One vacuum line has to feed four suction cups, and this block splits it. It sits at the middle of a 25 mm square slotted rail. Datum: centre of the rail's top face, x across the rail, z up. The rail's side face at x = −12.5 has a 7 mm slot at z = −12.5 that takes M5 nuts.

The supply arrives at the −x side through a G1/8 elbow. Four straight G1/8 fittings leave along the rail, two each way, so that their hoses can drop into its slots. The fittings are 12.6 mm round. Each port is sealed by a flat ring 14 mm across and 1 mm thick, and each stud is 6 mm long under its shoulder.

The vacuum is 60 kPa, and hoses tug lightly at the fittings. Keep the block under 20 mm high above the rail. We build 120 a year.

I mill an L from 6061-T6: a body 20 mm wide and 15 mm high on top of the rail, and a 5 mm leg down its side. One M5 screw through the leg holds it in the side slot, and the L keeps it from turning.

Four outlets need only two holes. Each is tapped right through the 20 mm width and takes a fitting at both ends. The studs enter 5 mm each, so 10 mm stays open between them. A pitch of 14.5 mm leaves 0.5 mm between the sealing rings.

The inlet enters from the leg's side and runs into the nearer hole, and a 5 mm gallery goes on to the farther one. No cross hole needs a plug. The price is that the inlet's thread is broken about 4 mm in, which vacuum can bear. The inlet sits at z = 6, lower than the outlets, so its ring stays clear of the chamfer on the top edge.

The part in FreeCAD (millimetres):

```python
"""Manifold. Sits on the rail at z = 0, with its leg screwed to the side slot. The four outlets are two holes that are tapped right through;
the inlet opens into the nearer one behind the elbow's stud, and the gallery goes on to the other."""

from math import radians, tan
import FreeCAD as App
import Part
from FreeCAD import Vector

M5_CLEAR = 5.5
G18 = 9.728
G18_CORE = 8.8
PORT_THREAD, TAP_LEAD, CHIP_ROOM = 8, 2.5, 1.5  # ISO 1179-1 port: full thread, then the tap's lead, then plain hole
PORT_TAP = PORT_THREAD + TAP_LEAD
PORT_DRILL = PORT_TAP + CHIP_ROOM
RAIL = 25
MANIFOLD_W, MANIFOLD_H, MANIFOLD_END, LEG_T, LEG_H = 20, 15, 13, 5, 18
INLET_Z, MANIFOLD_CHAMFER, LEG_CHAMFER = 6, 1.5, 3
OUTLET_X, OUTLET_PITCH = 6, 14.5  # the outlet farther from the inlet
GALLERY = 5


def drill_point(diameter):
    return diameter / 2 / tan(radians(59))


def port(depth, passage=0, passage_depth=0):
    """The room of a G1/8 port that opens at z = 0, with the passage behind it"""
    last, end = (passage, passage_depth) if passage else (G18_CORE, depth)
    steps = [(G18 / 2, 0), (G18 / 2, -PORT_TAP), (G18_CORE / 2, -PORT_TAP), (G18_CORE / 2, -depth)]
    if passage:
        steps += [(passage / 2, -depth - drill_point(G18_CORE - passage)), (passage / 2, -end)]
    points = [(0, 0), *steps, (0, -end - drill_point(last)), (0, 0)]
    profile = Part.Face(Part.makePolygon([Vector(r, 0, z) for r, z in points]))
    return profile.revolve(Vector(0, 0, 0), Vector(0, 0, 1), 360)


LEG_FACE = -RAIL / 2 - LEG_T
PORT_Z = MANIFOLD_H / 2
OUTLETS = [OUTLET_X - OUTLET_PITCH, OUTLET_X]
MANIFOLD_OUTLINE = [(LEG_FACE, -LEG_H), (-RAIL / 2, -LEG_H), (-RAIL / 2, 0), (MANIFOLD_END, 0),
                    (MANIFOLD_END, MANIFOLD_H), (LEG_FACE + MANIFOLD_CHAMFER, MANIFOLD_H), (LEG_FACE, MANIFOLD_H - MANIFOLD_CHAMFER)]
GALLERY_DEPTH = OUTLET_X - LEG_FACE

inlet = port(PORT_DRILL, GALLERY, GALLERY_DEPTH)
inlet.Placement = App.Placement(Vector(LEG_FACE, 0, INLET_Z), App.Rotation(Vector(0, 1, 0), -90))

outline = [Vector(x, -MANIFOLD_W / 2, z) for x, z in MANIFOLD_OUTLINE]
part = Part.Face(Part.makePolygon(outline + outline[:1])).extrude(Vector(0, MANIFOLD_W, 0))
leg_edges = [e for e in part.Edges
             if abs(e.CenterOfMass.z + LEG_H) < 0.01 and abs(abs(e.CenterOfMass.y) - MANIFOLD_W / 2) < 0.01]
part = part.makeChamfer(LEG_CHAMFER, leg_edges)

for x in OUTLETS:
    part = part.cut(Part.makeCylinder(G18 / 2, MANIFOLD_W + 2, Vector(x, -MANIFOLD_W / 2 - 1, PORT_Z), Vector(0, 1, 0)))
part = part.cut(inlet)
part = part.cut(Part.makeCylinder(M5_CLEAR / 2, LEG_T, Vector(LEG_FACE, 0, -RAIL / 2), Vector(1, 0, 0)))

result = part
Part.show(result)
```
